- Makes a fan draw all its air through a finned condenser, and carries that fan.
- Datum: centre of the fins' rear face. The fins are 126.2 mm wide, 158 mm high and 44 mm deep.
- End plates stand against both sides of the fins and run on rearward. Each has two 3.8 mm holes, 10 mm behind the datum and 35 mm above and below centre.
- Fan: 120 mm square, 38 mm deep, 115 mm bore, 4.3 mm holes on a 105 mm square, 550 g. Behind the fins there is 75 mm for this part and the fan together.
- In front, foam tape seals the fins' upper edge and both side edges to the cabinet. Below, the base's upstand lies 7.1 mm ahead of the fins; its top is 78.3 mm below centre.
- Dry room air; 2,000 a year.

Air must not slip round the fins, so the shroud is a shallow pan whose roof and floor run forward over them. Laser-cut and bent galvanised sheet, 1.21 mm thick, does this in one piece.

The pan's rear face stands 22 mm behind the fins, which lets the air gather from the whole block into a round 115 mm opening. With the fan, that takes 60 of the 75 mm.

Roof and floor leave 0.2 mm over the fins. The roof ends level with their front, where the tape begins; the floor goes on to 0.5 mm short of the base's upstand. The sides stop 1 mm behind the fins.

Four 5.4 mm holes take clinch nuts for the fan, and 2.7 mm holes in the sides take tapping screws through the end plates.

CAD program (build123d, mm):

```python
"""Fan shroud. Its roof and floor run forward over the fins, so that the fan draws only through them.
The origin is the centre of the pan's rear face, 22 mm behind the datum; z points forward and y up."""

import math
from build123d import *

SIDES = (1, -1)
SHEET = 1.21
PLATE = 1.9
CLINCH = {3: (4.2, 6.3, 1.5), 4: (5.4, 7.9, 2), 6: (8.7, 11, 4)}  # shank, body, height
PILOT = {2.9: 2.3, 3.5: 2.7, 4.2: 3.3}
PLAY = 0.2
BASE_D = 410
FIN, FIN_PITCH, FINS, FIN_D, FIN_H = 0.2, 2.8, 46, 44, 158
PACK_X = ((FINS - 1) * FIN_PITCH + FIN) / 2
CONDENSER_Y = -174
PLENUM = 22
SHROUD_Y = CONDENSER_Y + FIN_D / 2 + PLENUM
SHROUD_REACH = PLENUM + FIN_D, SHROUD_Y + BASE_D / 2 - PLATE - 0.5  # the roof ends at the foam tape, the floor 0.5 short of the base's upstand
SHROUD_SCREW_Y = FIN_D / 2 + 10
SHROUD_SCREW_Z = 35
BIG_FAN = dict(side=120, depth=38, pitch=105, hole=4.3, bore=115, hub=64, blades=5, arm=5)


def block(xs, ys, zs, mode=Mode.ADD):
    """A box between the given faces, in the part being built."""
    with Locations(tuple(sum(v) / 2 for v in (xs, ys, zs))):
        Box(*(abs(v[1] - v[0]) for v in (xs, ys, zs)), mode=mode)


def pins(points, d, z0, z1, plane=Plane.XY, mode=Mode.ADD):
    """Cylinders at points of a plane, from z0 to z1 along its normal."""
    with Locations(*[plane.location * Pos(*p, (z0 + z1) / 2) for p in points]):
        Cylinder(d / 2, abs(z1 - z0), mode=mode)


def holes(points, d, z0, z1, plane=Plane.XY):
    pins(points, d, z0, z1, plane, Mode.SUBTRACT)


def rounded(points, radii):
    """The edges of a line through points, with a radius at each corner."""
    points = [Vector(*p) for p in points]
    radii = radii if isinstance(radii, list) else [radii] * len(points)
    edges, last = [], points[0]
    for before, corner, after, r in zip(points, points[1:], points[2:], radii):
        u, v = (before - corner).normalized(), (after - corner).normalized()
        half = math.radians(u.get_angle(v)) / 2
        start, end = corner + u * r / math.tan(half), corner + v * r / math.tan(half)
        if (start - last).length > 1e-6:
            edges.append(Edge.make_line(last, start))
        edges.append(Edge.make_three_point_arc(start, corner + (u + v).normalized() * (r / math.sin(half) - r), end))
        last = end
    return [*edges, Edge.make_line(last, points[-1])]


def folded(points, t, plane, inside=None):
    """The section of a bent sheet whose metal lies left of the line; bends have an inside radius of t unless given."""
    points = [Vector(*p) for p in points]
    ways = [(b - a).normalized() for a, b in zip(points, points[1:])]
    left = [Vector(-w.Y, w.X) for w in (ways[0], *ways, ways[-1])]
    other = [p + (a + b) * (t / (1 + a.dot(b))) for p, a, b in zip(points, left, left[1:])]
    inside = inside or [t] * (len(points) - 2)
    outer = [a.cross(b).Z > 0 for a, b in zip(ways, ways[1:])]
    edges = rounded(points, [r + t * o for r, o in zip(inside, outer)]) + rounded(other, [r + t * (not o) for r, o in zip(inside, outer)])
    return plane * Face(Wire([*edges, Edge.make_line(points[0], other[0]), Edge.make_line(points[-1], other[-1])]))


def pan(w, l, h, t):
    """A sheet on z = 0 with four edges bent up, closed corners and corner reliefs."""
    x, y, relief = w / 2, l / 2, 2.5 * t
    with BuildPart() as tray:
        extrude(folded([(-x, h), (-x, 0), (x, 0), (x, h)], t, Plane.XZ), y - relief, both=True)
        extrude(folded([(-y, h), (-y, 0), (y, 0), (y, h)], t, Plane.YZ), x - relief, both=True)
        for s in SIDES:
            block((-x, x), (s * y, s * (y - t)), (relief, h))
            block((s * x, s * (x - t)), (t + PLAY - y, y - t - PLAY), (relief, h))
    return tray.part


def square(pitch, x=0, y=0):
    return [(x + sx * pitch / 2, y + sy * pitch / 2) for sy in SIDES for sx in SIDES]


y = FIN_H / 2 + PLAY
with BuildPart() as shroud:
    add(pan(2 * PACK_X, 2 * (y + SHEET), PLENUM - 1, SHEET))
    for s, reach in zip(SIDES, SHROUD_REACH):
        block((-PACK_X, PACK_X), (s * y, s * (y + SHEET)), (PLENUM - 1, reach))
    holes([(0, 0)], BIG_FAN["bore"], 0, SHEET)
    holes(square(BIG_FAN["pitch"]), CLINCH[4][0], 0, SHEET)
    holes([(s * SHROUD_SCREW_Z, FIN_D / 2 + PLENUM - SHROUD_SCREW_Y) for s in SIDES], PILOT[3.5], -PACK_X, PACK_X, Plane.YZ)

result = shroud.part
```
